Holds the M10 x 1 stop bolt that limits a slide table's outward stroke. Datum: bolt axis at the bracket's front face; x toward the body, y back along the bolt, z toward the machine's mounting face at z 30.

- Body's side face at x 9.5, from z 6 up. In it, a seat 10.5 mm wide and 2.5 mm deep, centred at y 5.5, open at z 6, with straight flanks for 21 mm.
- M5 threads in the seat's floor at z 11.5 and 23, about 7 mm usable.
- Below z 6 the moving table passes, also at x 9.5.
- The table's stop block comes up to y 13.
- Work face at z −10; outward room to x −8.5.
- A lock nut, 14 mm across flats, bears on the front.
- Knock: 1,100 N along the bolt, toward the front, at every stroke.
- 3,000 a year.

The knock acts well below the screws and twists the bracket about them. Its lever to their middle is 17.25 mm and they are 11.5 mm apart: the twist puts 1,100 × 17.25 / 11.5 = 1,650 N on each. With half of the knock itself, the lower one carries 1,650 + 550 = 2,200 N, more than the grip of an M5. So the bracket gets a tongue that fills the body's seat, 10.45 mm wide and 21 mm long. With 2.2 mm of flank below its chamfer it bears at (1,100 / 21 + 6 × 18,150 / 21²) / 2.2 = 136 MPa, without help from friction.

I mill it from 6061-T6 bar and anodise it. The block is 11 mm thick, which gives the bolt about ten turns of thread and leaves 2 mm to the stop block. Only the tongue touches the body; the face beside it stands 0.1 mm off. The lower arm is cut back to clear the table by 0.7 mm. The screw heads are sunk 5.5 mm, and the upper end stays 1 mm below the mounting face.

The part in build123d (millimetres):

```python
"""Side bracket. Origin: where the adjuster's axis meets the front face."""

from build123d import *

FIT = 0.05  # play of running and locating fits, taken off the shaft
EDGE = 0.3  # broken edges
MOUTH = 0.2  # chamfer at plain holes
PITCH = {3: 0.5, 4: 0.7, 5: 0.8, 6: 1, 10: 1}
CLEARANCE = {3: 3.4, 4: 4.5, 5: 5.5}
THREAD_MOUTH = 0.4
CBORE_D, CBORE_DEPTH = 9, 5.5  # for M5 cap screws
BODY_X0 = -31
BODY_Z0 = 16
BOLT_D = 10
SIDE_Z0 = 2.5
BRACKET_Z1 = 39
SIDE_W = 18
SIDE_T = 11
SIDE_BOLT_Z = 10
SIDE_SCREW_ZS = (21.5, 33)
TONGUE_W = 10.5
TONGUE_L = 21
SIDE_SEAT = 2.5
SIDE_GAP, SIDE_CLEAR = 0.1, 0.7  # from the bracket to the body's side and to the table
SIDE_BOLT_X = -40.5
SIDE_OUT = BODY_X0 - SIDE_W - SIDE_BOLT_X
FRONT = (90, 0, 0)
LEFT = (0, -90, 0)


def facing(way, points):
    return Locations(*[Location(point, way) for point in points])


def drill_depth(d, thread):
    """How deep the tap drill goes for a blind thread."""
    return thread + 1.5 * PITCH[d]


def tapped_hole(d, depth, blind=True):
    CounterSinkHole(d / 2, d / 2 + THREAD_MOUTH, depth, 90)
    if blind:
        Hole((d - PITCH[d]) / 2, drill_depth(d, depth))


def plain_hole(d, depth):
    Hole(d / 2, depth)
    Cone(d / 2 - MOUTH, d / 2 + MOUTH, 2 * MOUTH, align=(Align.CENTER, Align.CENTER, Align.MAX), mode=Mode.SUBTRACT)


def cap_screw_hole(through):
    plain_hole(CBORE_D, CBORE_DEPTH)
    Hole(CLEARANCE[5] / 2, through)


def tongue_outline():
    with BuildSketch(Plane.YZ.offset(SIDE_OUT + SIDE_W - SIDE_GAP)) as outline:
        with Locations((SIDE_T / 2, BODY_Z0 - SIDE_BOLT_Z)):
            Rectangle(TONGUE_W - FIT, TONGUE_L, align=(Align.CENTER, Align.MIN))
    return outline.sketch


with BuildPart() as bracket:
    with Locations((SIDE_OUT, 0, SIDE_Z0 - SIDE_BOLT_Z)):
        Box(SIDE_W - SIDE_GAP, SIDE_T, BRACKET_Z1 - SIDE_Z0, align=Align.MIN)
    chamfer(bracket.edges().filter_by(Axis.X) + bracket.edges().filter_by(Axis.Z).group_by(Axis.X)[0], MOUTH)
    extrude(tongue_outline(), SIDE_GAP + SIDE_SEAT)
    chamfer(bracket.faces().sort_by(Axis.X)[-1].edges(), EDGE)
    with Locations((SIDE_OUT + SIDE_W - SIDE_CLEAR, 0, SIDE_Z0 - SIDE_BOLT_Z)):  # the arm clears the moving table
        Box(SIDE_CLEAR, SIDE_T, BODY_Z0 - SIDE_Z0, align=Align.MIN, mode=Mode.SUBTRACT)
    with facing(FRONT, [(0, 0, 0)]):
        tapped_hole(BOLT_D, SIDE_T, blind=False)
    with facing(LEFT, [(SIDE_OUT, SIDE_T / 2, z - SIDE_BOLT_Z) for z in SIDE_SCREW_ZS]):
        cap_screw_hole(SIDE_W + SIDE_SEAT)

result = bracket.part
```
